The spring balancer of a palletizing robot pulls on the arm through one rod. Please design that rod.

Take the centre of the arm's pin as zero and measure along the rod. At the near end an eye is fitted: its end face is at 70 mm, and its M20 thread runs from 62 to 38 mm. At the far end a spring plate with a 20.5 mm bore must seat at 562 mm; it is 36 mm thick and is held by an M20 lock nut up to 24 mm high. Between them the rod slides 234 mm through two bronze bushes of 40 mm bore, 30 mm long, behind a wiper.

The pull swings between 6.1 and 17.5 kN with every move of the arm, for years, in carton dust. The bushes are greased. 400 a year.

This is a tension rod that must also be a good bearing surface. I turn it from tempered 42CrMo4. The running part is 39.92 mm across, which leaves 0.08 mm in the bushes. It is ground and hard-chromed, 20 µm thick, because dust that passes the wiper would soon score bare steel.

The running part spans 70 to 562 mm, and its two shoulders do the locating: one butts on the eye, the other on the spring plate. Both ends step down to M20. The far end is 63 mm long, for the plate, the nut and one spare turn. The near one stops at 42 mm, so 20 mm of thread engages in the eye.

The threads are the weakest sections: 17,500 / 245 mm² = 71 MPa, falling to 25 MPa each cycle, which is modest for this steel. They are masked during plating.

CAD program (build123d, mm):

```python
"""Balancer rod. The centre of the arm's pin is z = 0 and the rod runs from it toward -Z, so 70 mm along the rod is z = -70."""

import math
from build123d import *

END_MILL = 15.875
PITCH = {3: 0.5, 4: 0.7, 5: 0.8, 6: 1, 8: 1.25, 10: 1.5, 12: 1.75, 16: 2, 20: 2.5}
DOWN = Rot(90, 0, 0)
AHEAD = Rot(0, 90, 0)


def lift(seat, z):
    return seat * Pos(0, 0, z)


BUSH = (40, 48, 22)
ROD_LENGTH, PISTON = 578, (240, 20)
ROD_EYE = (34, 44, 70)


def turned(profile, at=Location()):
    """A solid of revolution from its half section (r, z)."""
    with BuildPart() as body:
        with BuildSketch(Plane(at * DOWN)):
            Polygon(*profile, align=None)
        revolve(axis=Axis(at.position, Plane(at).z_dir))
    return body.part


def tube(d, bore, z0, z1, at=Location()):
    return turned([(bore / 2, z0), (d / 2, z0), (d / 2, z1), (bore / 2, z1)], at)


def block(size, z0, z1, at=Location(), r=0):
    with BuildPart() as bar:
        with BuildSketch(Plane(lift(at, z0))):
            RectangleRounded(*size[:2], r) if r else Rectangle(*size[:2])
        extrude(amount=z1 - z0)
    return bar.part


def pilot_depth(cut):
    return cut.depth + (3 * PITCH[cut.d] if cut.kind == "tap" else 0)


def cutter(cut):
    r, deep = cut.d / 2, pilot_depth(cut)
    if cut.kind in ("flat", "pocket"):
        return block((cut.d, cut.inner), 0, cut.depth + 1, cut.at, END_MILL / 2)
    if cut.kind == "side":
        return block((END_MILL, cut.inner), -r, r, lift(cut.at, END_MILL / 2) * AHEAD, END_MILL / 2 - 0.01)
    if cut.kind in ("face", "sink"):
        return tube(cut.d, 0, 0, cut.depth + 1, cut.at)
    if cut.kind == "groove":
        return tube(cut.d + cut.inner, cut.d - cut.inner, -deep, 0, cut.at)
    if cut.lead:
        return turned([(0, -deep), (r, -deep), (r, -cut.lead), (r + cut.lead, 0), (0, 0)], cut.at)
    if cut.kind in ("bore", "drill", "ream"):
        return tube(cut.d, 0, -deep, 0, cut.at)
    return turned([(0, -deep), (cut.inner / 2, -deep), (cut.inner / 2, -cut.depth), (r, -cut.depth), (r, 0), (0, 0)], cut.at)


def machine(cuts):
    """Takes the features out of the piece that is being built."""
    for kind in ("face", "flat", "pocket", "side", "bore", "groove", "sink", "drill", "ream", "tap"):
        if tools := [cutter(cut) for cut in cuts if cut.kind == kind]:
            add(tools, mode=Mode.SUBTRACT)


def steps(*rounds, chamfer=0.8):
    """One side of a half section from (diameter, from z, to z) in turn; outside corners are chamfered where the step has room."""
    points = [(d / 2, z) for d, z0, z1 in rounds for z in (z0, z1)]
    way = math.copysign(1, points[-1][1] - points[0][1])
    out = []
    for k, (r, z) in enumerate(points):
        other = k + 1 if k % 2 else k - 1
        if r and (not 0 <= other < len(points) or way * (r - points[other][0]) > 2 * chamfer):
            out += [(r, z - way * chamfer), (r - way * chamfer, z)] if k % 2 else [(r - way * chamfer, z), (r, z + way * chamfer)]
        else:
            out.append((r, z))
    return out


JOURNAL = BUSH[0] - 0.08
ROD_THREADS = ((-ROD_LENGTH - PISTON[1] - 27, -ROD_LENGTH - PISTON[1] + 6), (-ROD_EYE[2] + 5, -ROD_EYE[2] + 28))
BALANCER_ROD = (steps((20, ROD_THREADS[0][0], 16 - ROD_LENGTH), (JOURNAL, 16 - ROD_LENGTH, -ROD_EYE[2]), (20, -ROD_EYE[2], ROD_THREADS[1][1]), chamfer=1.6)
                + steps((0, ROD_THREADS[1][1], ROD_THREADS[0][0])))
profile = BALANCER_ROD
cuts = ()
fillets = ()

with BuildPart() as piece:
    with BuildSketch(Plane.XZ) as half:
        Polygon(*profile, align=None)
        for d, z, radius in fillets:
            fillet(half.vertices().sort_by_distance((d / 2, z))[0], radius)
    revolve(axis=Axis.Z)
    machine(cuts)

result = piece.part
```
